Below a lifting arm's forearm hangs a spindle. The housing to be designed turns on it and carries gripper and load, about 970 N. Heights are measured down from its top face, angles from the brake.

- Two taper roller bearings, 68 mm outside and 19 mm wide, with their cups' backs at 29 and 61 mm, facing each other.
- A 68 × 8 mm shaft seal at the top; a 58 mm ring nut is turned from below.
- At 100 mm, a 130 mm flange with six M10 screws on a 105 mm circle, the first at 30°, put in from below.
- At 0°, a brake seat on a flat 43 mm from the axis: four M6 screws, 18 mm apart across and 20 mm apart in height, centred at 45 mm. Brake torque reaches 110 N m.
- At 210°, a stop holder, 50 mm wide and 40 mm high, welded flush with the top, 43 mm from the axis.
- Grease must reach both bearings.

Both bearing seats must share one axis, so this is a turned part, from S355 hollow bar that also takes the stop holder's weld. The seats are bored after that weld, because it would pull them out of round.

The body is 92 mm in diameter and 100 mm high. A 60 mm bore between the two 68 mm seats leaves the shoulders for the cups. The upper seat also holds the seal. The lower one runs out open at the bottom, so the nut can be reached.

The flange is turned from the same bar, 130 mm wide and 16 mm thick, with the M10 threads right through it.

Two flats are milled 43 mm from the axis. The brake's M6 threads enter between the bearing seats, where the wall is 13 mm instead of 9 mm, so 8 mm of thread fits without breaking through. The grease hole opens between the bearings too. The housing is blackened.

CAD program (OpenSCAD, mm):

```openscad
// Wrist housing. Its axis is z, its top face lies at z = -28, and the brake is at +x.

$fn = 96;
eps = 0.01;

PRESS = 0.02;
LEAD = 1;
PITCH = 1;  // M6, ISO 261 coarse
POINT = 0.3;  // height of a 118 degree drill point, in diameters
HOLDER_W = 50;
HOLDER_H = 40;
WRIST_HOLDER_TURN = 210;
ARM_FLANGE_D = 130;
ARM_PCD = 105;
ARM_TOP = -28;
ARM_SEATS = [-57, -89];
ARM_BORE = 60;
ARM_BEARING_OD = 68;  // 32008
WRIST_D = 92;
WRIST_H = 100;
WRIST_FLANGE_T = 16;
WRIST_FLAT = 43;
WRIST_NIPPLE = [0, -WRIST_D / 2, (ARM_SEATS[0] + ARM_SEATS[1]) / 2];  // between the stop holder and the caliper, with room for a grease gun
SEAT_H = 50;
SEAT_Z = -73;
SEAT_GRID = [18, 20];

PEG_R = WRIST_FLAT + HOLDER_W / 2;
ARM_SEAT_R = (ARM_BEARING_OD - PRESS) / 2;

// A blind hole with its drill point, into -z.
module drilled(d, deep) {
    rotate_extrude()
        polygon([[0, eps], [d / 2, eps], [d / 2, -deep], [0, -deep - POINT * d]]);
}

module bored(d, deep) {
    translate([0, 0, -deep])
        cylinder(d = d, h = deep + eps);
}

// A blind thread, drilled three pitches deeper.
module tapped(d, deep, pitch = PITCH) {
    bored(d, deep);
    drilled(d - pitch, deep + 3 * pitch);
}

// The two bearing seats and the bore between them, from the top down.
function arm_bore(bottom) = [
    [ARM_SEAT_R + 0.5, ARM_TOP],
    [ARM_SEAT_R, ARM_TOP - 0.5],
    [ARM_SEAT_R, ARM_SEATS[0]],
    [ARM_BORE / 2, ARM_SEATS[0]],
    [ARM_BORE / 2, ARM_SEATS[1]],
    [ARM_SEAT_R, ARM_SEATS[1]],
    [ARM_SEAT_R, bottom + 0.5],
    [ARM_SEAT_R + 0.5, bottom]
];

module wrist_housing_profile() {
    r = WRIST_D / 2;
    flange = ARM_FLANGE_D / 2;
    bottom = ARM_TOP - WRIST_H;
    polygon(concat([
        [flange - 0.5, bottom],
        [flange, bottom + 0.5],
        [flange, bottom + WRIST_FLANGE_T - LEAD],
        [flange - LEAD, bottom + WRIST_FLANGE_T],
        [r, bottom + WRIST_FLANGE_T],
        [r, ARM_TOP - 0.5],
        [r - 0.5, ARM_TOP]
    ], arm_bore(bottom)));
}

difference() {
    rotate_extrude($fn = 192)
        wrist_housing_profile();

    // flat for the stop holder
    rotate([0, 0, WRIST_HOLDER_TURN])
        translate([PEG_R - HOLDER_W / 2, -HOLDER_W / 2, ARM_TOP - HOLDER_H])
            cube([HOLDER_W, HOLDER_W, HOLDER_H + eps]);

    // flat for the caliper seat
    translate([WRIST_FLAT, -WRIST_D / 2, SEAT_Z - SEAT_H / 2 - 1])
        cube([WRIST_D, WRIST_D, SEAT_H + 2]);

    // flange bolts
    for (k = [0:5])
        rotate([0, 0, 30 + 60 * k])
            translate([ARM_PCD / 2, 0, ARM_TOP - WRIST_H + WRIST_FLANGE_T])
                bored(10, WRIST_FLANGE_T + eps);

    // caliper seat screws
    for (i = [-1, 1], j = [-1, 1])
        translate([WRIST_FLAT, i * SEAT_GRID[0] / 2, SEAT_Z + j * SEAT_GRID[1] / 2])
            rotate([0, 90, 0])
                tapped(6, 8);

    // grease nipple
    translate(WRIST_NIPPLE)
        rotate([90, 0, 0])
            bored(6, (WRIST_D - ARM_BORE) / 2 + 1);
}
```
